Design the housing that joins a robot's elbow to its forearm. Origin on the elbow axis; x forward, y along that axis, z up; mm.

- Elbow reducer: seat y = −30, facing −y; body 92, twelve M4 on 102. Its 60 square motor reaches y = 128; a separate cover meets you at y = 66.
- Forearm reducer: seat x = 135, facing forward, axis y = 0, z = 145; body 74, flange 95, twelve M3 on 84.
- Its belt motor, 40 square and 109 long: axis y = 33, z = 112. Its plate needs M4 threads at x = 84, (y, z) = (47, 145) and (0, 98), reached from behind. The belt must be felt by hand.
- Cable gland: M36 × 1.5 at (19, −67, 145), facing −y.
- Accessories: four M5 at x = −34 and 63, y = ±25, z = 221.
- Wrist cable connectors: their clip needs an M4 thread inside, at (−36, 9, 195), facing −x.
- Turning neighbours: the upper arm's hub, 125 across, starts at y = −31; the forearm's collar, 122 across, starts at x = 141.
- Zero plates, 18 × 10, mark both joints: each needs a flat at its seam, one at x = 60 facing +x, one at y = 60 facing +y.

Loads: 250 N m about y; 160 N m tilting the forearm seat. Splash. 400 yearly.

Two drives at right angles need one stiff, closed shell with rooms that run into each other. At 400 a year I sand-cast it in A356 round one core and mill it from five sides, so each reducer seat is bored true.

The forearm drive sits in a bevelled box 125 mm wide, with walls of about 6 mm. The box is open at the rear, so motor and belt slide straight in. Its front wall is 18 mm thick, from x = 117 to 135, which gives the M3 screws 9 mm of thread under the tilting load. Two pillars, 13 mm across, reach 33 mm back from that wall to the motor plate. A 46 × 62 mm window on the +y side lets a finger reach the belt. Lids on gaskets, with four M4 screws each, keep splash out of the window and the open rear.

Below the box, a wedge with walls of 7 mm, which the draft thins to 5.6 mm at the rim, surrounds the elbow motor and ends in a flat rim at y = 66, with four M4 threads for the cover. The gland and the accessory threads get raised pads, faced on the mill. The outside is painted.

The model, in CadQuery:

```python
"""Elbow housing. J3 is the elbow's joint, J4 the forearm's."""

import math
import cadquery as cq

RISE = 145
STOCK = 3  # on machined faces of castings
DRAFT = 1.2
SLOPE = math.tan(math.radians(DRAFT))
WALL = 7
LEAD_IN = 0.5
PITCH = {3: 0.5, 4: 0.7, 5: 0.8}
POINT = 140  # carbide drills
ZERO_PLATE = (18, 10)
FLAT_W, FLAT_R = 13, 6  # of the cut that leaves a flat for a plate
R3 = dict(pcd=102, n=12, screw=4, body=92)
R4 = dict(flange=95, pcd=84, n=12, screw=3, body=74)
GLAND_BOSS_D = 64
GLAND_THREAD = 36
ARM_R3 = 62.5
J3_SEAT_Y = -30
ELBOW_REAR, ELBOW_FRONT, ELBOW_HALF, ELBOW_HIGH, ELBOW_BEVEL = -71, 140, 62.5, (69, 62), 10
WEDGE = [(-67, 88), (98, 88), (55, -64), (-64, -64)]
WEDGE_R = 14
WEDGE_Y = -8
WEDGE_RIM_Y = 66
J3_COVER_SCREWS = [(-56, 77), (83, 77), (47, -53), (-53, -53)]
PAD_X, PAD_W, PAD_L, PAD_Z, PAD_HOLES = (-34, 63), 14, 74, RISE + 76, 50
ELBOW_GLAND_AT = (19, -67, RISE)
ELBOW_LID_SCREWS = (90, 124)
J4_SEAT_X = 135
J4_WALL_X = 117
J4_PLATE_X = 84
J4_PILLARS = [(47, 0), (0, -47)]
RIM_STOCK = 6  # on the wedge's rim, by which the jaws hold the casting at first
HATCH_X, HATCH_Y, HATCH_Z, HATCH, HATCH_WINDOW, HATCH_SCREWS = 85, 64, RISE - 9, (70, 86), (46, 62), (56, 72)  # the J4 belt is tried through it, on the far side
COLLAR_D = 122
INLINE_LUG_AT = (-36, 9, RISE + 50)
UP, NEAR, FAR, FRONT, REAR = (0, 0, 1), (0, -1, 0), (0, 1, 0), (1, 0, 0), (-1, 0, 0)


def frame(way, x=0, y=0, z=0):
    return cq.Plane((x, y, z), (0, 1, 0) if way[0] else (1, 0, 0), way)


def ring(pcd, n):
    """Points on a pitch circle, half a step off the x axis."""
    turns = [math.radians(180 / n + 360 * k / n) for k in range(n)]
    return [(pcd / 2 * math.cos(a), pcd / 2 * math.sin(a)) for a in turns]


def grid(w, h):
    return [(i * w / 2, j * h / 2) for i, j in ((1, 1), (-1, 1), (-1, -1), (1, -1))]


SIDE = frame(NEAR)  # outlines in x and z; it is drawn out toward -y
J3 = frame(NEAR, y=J3_SEAT_Y)  # in the elbow
J4 = frame(FRONT, J4_SEAT_X, 0, RISE)
J4_AXIS = frame(FRONT, z=RISE)  # z is x
NOSE = frame(FRONT, ELBOW_FRONT, 0, RISE)
INLINE_LUG = frame(REAR, *INLINE_LUG_AT)
ELBOW_GLAND = frame(NEAR, *ELBOW_GLAND_AT)
ELBOW_LID = frame(REAR, ELBOW_REAR, 0, RISE)
J3_COVER, HATCH_SEAT = frame(FAR, y=WEDGE_RIM_Y), frame(FAR, HATCH_X, HATCH_Y, HATCH_Z)
J3_COVER_HOLES = [(x, -z) for x, z in J3_COVER_SCREWS]
J4_PLATE = frame(REAR, J4_PLATE_X, 0, RISE)
J4_PLATE_HOLES = [(y, -z) for y, z in J4_PILLARS]


def spun(plane, profile):
    """A body of revolution about the plane's normal from (r, z) corners."""
    body = cq.Workplane("XZ").polyline(profile).close().revolve(360, (0, 0, 0), (0, 1, 0))
    return cq.Workplane(obj=body.val().moved(cq.Location(plane)))


def rod(plane, d, z0, z1, points=((0, 0),)):
    """Round bodies from z0 to z1."""
    return cq.Workplane(plane).workplane(offset=z0).pushPoints(list(points)).circle(d / 2).extrude(z1 - z0)


def slab(plane, w, h, r, z0, z1, taper=0):
    """A rounded rectangle drawn out from z0 to z1, with draft."""
    shape = cq.Sketch().rect(w, h).vertices().fillet(r)
    return cq.Workplane(plane).workplane(offset=z0).placeSketch(shape).extrude(z1 - z0, taper=taper)


def face_cut(plane):
    return rod(plane, 900, 0, 20)


def bore(plane, d, depth):
    """A round seat with a flat floor and a lead-in."""
    return spun(plane, [(0, -depth), (d / 2, -depth), (d / 2, -LEAD_IN), (d / 2 + LEAD_IN, 0), (0, 0)])


def flat(plane):
    """A flat on a round rim or a boss, cut with the side of an end mill."""
    return slab(plane, FLAT_W, ZERO_PLATE[0] + 2 + 2 * FLAT_R, FLAT_R, -ZERO_PLATE[1] - 1, 0.02)


def tapped(body, plane, points, m, depth):
    core, deep = m - PITCH[m], depth + 2 * PITCH[m]
    tip = core / 2 / math.tan(math.radians(POINT / 2))
    drill = (
        cq.Workplane("XZ")
        .polyline([(0, 0), (m / 2, 0), (m / 2, -depth), (core / 2, -depth), (core / 2, -deep), (0, -deep - tip)])
        .close()
        .revolve(360, (0, 0, 0), (0, 1, 0))
        .val()
    )
    return (
        body.copyWorkplane(cq.Workplane(plane))
        .pushPoints(points)
        .cutEach(lambda loc: drill.moved(loc), useLocalCoords=True)
    )


def elbow_section(x, inset=0):
    """The bevelled square of the elbow box, which grows toward the rear."""
    rear, front = ELBOW_HIGH
    h = rear + (front - rear) * (x - ELBOW_REAR) / (ELBOW_FRONT - ELBOW_REAR) - inset
    w, b = ELBOW_HALF - inset, ELBOW_BEVEL - 0.4 * inset
    half = [(w - b, -h), (w, b - h), (w, h - b), (w - b, h), (0, h + w * SLOPE)]
    corners = [*half, *[(-y, -z) for y, z in half]]
    return cq.Sketch().polygon([*corners, corners[0]]).vertices("not(<Y or >Y)").fillet(5)


def elbow_box(x0, x1, inset=0):
    return (
        cq.Workplane(frame(FRONT, x0, 0, RISE))
        .placeSketch(elbow_section(x0, inset), elbow_section(x1, inset).moved(cq.Location((0, 0, x1 - x0))))
        .loft(ruled=True)
    )


def elbow_skin():
    front, r = ELBOW_FRONT + STOCK, COLLAR_D / 2 + 0.5
    skin = elbow_box(ELBOW_REAR - STOCK, front + 1).intersect(
        spun(J4_AXIS, [(0, ELBOW_REAR - 9), (2 * r, ELBOW_REAR - 9), (2 * r, ELBOW_FRONT - 92), (r - 2, front), (0, front)])
    )
    # the wedge's outline lies in the parting, and is drawn out to both sides
    wedge = cq.Sketch().polygon([*WEDGE, WEDGE[0]]).vertices().fillet(WEDGE_R)
    for length in (-WEDGE_RIM_Y - RIM_STOCK, -WEDGE_Y):
        skin = skin.union(cq.Workplane(SIDE).placeSketch(wedge).extrude(length, taper=DRAFT))
    hub = spun(SIDE, [
        (0, 0),
        (ARM_R3 + 0.9, 0),
        (ARM_R3 + 0.7, -WEDGE_Y + 1.5),
        (ARM_R3 - 0.3, -WEDGE_Y + 4),
        (ARM_R3 - 0.8, STOCK - J3_SEAT_Y),
        (0, STOCK - J3_SEAT_Y),
    ])
    gland = (
        spun(ELBOW_GLAND, [(0, -9), (GLAND_BOSS_D / 2 + 3, -9), (GLAND_BOSS_D / 2 - 1, 2), (0, 2)])
        .faces("<Y").edges().fillet(2)
    )
    hatch = slab(frame(FAR, HATCH_X, HATCH_Y, HATCH_Z - 3), HATCH[0] + 4, HATCH[1] + 10, 9, -18, 1.8, DRAFT)
    pads = (
        cq.Workplane(SIDE)
        .pushPoints([(x, PAD_Z + 2 - 10) for x in PAD_X])
        .rect(PAD_W + 1, 20)
        .extrude(PAD_L / 2, both=True, taper=DRAFT)
    )
    return skin.union(hub).union(gland).union(hatch).union(pads)


def elbow_room():
    """Rooms of the J3 and J4 drives"""
    wall = WALL - 1
    rim, floor = WEDGE_RIM_Y + RIM_STOCK + 1, WEDGE_Y + wall + 1
    wedge = (
        cq.Workplane("XZ", origin=(0, rim, 0))
        .polyline(WEDGE).close()
        .offset2D(-wall - 1)
        .extrude(rim - floor)
        .edges("|Y").fillet(WEDGE_R - wall - 1)
        .faces("<Y").edges().fillet(3)
        .cut(elbow_box(ELBOW_REAR, J4_WALL_X))
        .cut(rod(J3_COVER, 17, -80, 9, J3_COVER_HOLES))
    )
    lug = frame(REAR, INLINE_LUG_AT[0], INLINE_LUG_AT[1], INLINE_LUG_AT[2] + 9)
    return (
        elbow_box(ELBOW_REAR - STOCK - 1, J4_WALL_X, wall)
        .intersect(spun(J4_AXIS, [
            (0, ELBOW_REAR - 9),
            (120, ELBOW_REAR - 9),
            (120, J4_WALL_X - 74),
            (69, J4_WALL_X + 1),
            (0, J4_WALL_X + 1),
        ]))
        .cut(rod(ELBOW_LID, 14, -16, 9, grid(*ELBOW_LID_SCREWS)))
        .cut(slab(lug, 12, 30, 5, -12, 0))
        .cut(rod(J4_PLATE, 13, J4_PLATE_X - J4_WALL_X - 2, 2, J4_PLATE_HOLES))
        .union(wedge)
        .union(slab(HATCH_SEAT, *HATCH_WINDOW, 10, -11, STOCK + 1))
        .union(cq.Workplane("XZ", origin=(15, 46, RISE - ELBOW_HIGH[1])).rect(100, 36).extrude(46 - floor))
        .union(rod(SIDE, R3["body"] - 2 * STOCK, -5, STOCK + 1 - J3_SEAT_Y))
        .union(rod(J4_AXIS, R4["body"] - 2 * STOCK, J4_WALL_X - 5, ELBOW_FRONT + STOCK + 1))
    )


def make_elbow_housing():
    elbow = elbow_skin().cut(elbow_room())

    elbow = elbow.cut(face_cut(J3_COVER))
    elbow = tapped(elbow, J3_COVER, J3_COVER_HOLES, 4, 11)
    elbow = elbow.cut(slab(HATCH_SEAT, HATCH[0] + 16, HATCH[1] + 8, 10, 0, 2.2))
    elbow = tapped(elbow, HATCH_SEAT, grid(*HATCH_SCREWS), 4, 9)

    elbow = elbow.cut(rod(J3, 2 * ARM_R3 + 3, 0, STOCK + 1))
    elbow = elbow.cut(bore(J3, R3["body"], WEDGE_Y + WALL - J3_SEAT_Y + 1))
    elbow = tapped(elbow, J3, ring(R3["pcd"], R3["n"]), R3["screw"], 12)
    elbow = elbow.cut(flat(frame(NEAR, ARM_R3 - 2.5 + FLAT_W / 2, J3_SEAT_Y)))

    elbow = elbow.cut(rod(ELBOW_GLAND, GLAND_BOSS_D + 2, 0, 3))
    elbow = elbow.cut(rod(ELBOW_GLAND, GLAND_THREAD, -13, 0))

    elbow = elbow.cut(face_cut(NOSE))
    elbow = elbow.cut(bore(NOSE, R4["flange"] + 2, ELBOW_FRONT - J4_SEAT_X))
    elbow = elbow.cut(bore(J4, R4["body"], J4_SEAT_X - J4_WALL_X + 1))
    elbow = tapped(elbow, J4, ring(R4["pcd"], R4["n"]), R4["screw"], 9)
    elbow = elbow.cut(flat(frame(FRONT, ELBOW_FRONT, COLLAR_D / 2 - 1 + FLAT_W / 2, RISE)))

    elbow = elbow.cut(face_cut(ELBOW_LID))
    elbow = tapped(elbow, INLINE_LUG, [(0, 0)], 4, 7.5)
    elbow = tapped(elbow, ELBOW_LID, grid(*ELBOW_LID_SCREWS), 4, 10)
    elbow = elbow.cut(rod(J4_PLATE, 15, 0, 3, J4_PLATE_HOLES))
    elbow = tapped(elbow, J4_PLATE, J4_PLATE_HOLES, 4, 10)

    pads = frame(UP, z=PAD_Z)
    elbow = elbow.cut(face_cut(pads))
    return tapped(elbow, pads, [(x, s * PAD_HOLES / 2) for x in PAD_X for s in (-1, 1)], 5, 8)


result = make_elbow_housing()
```
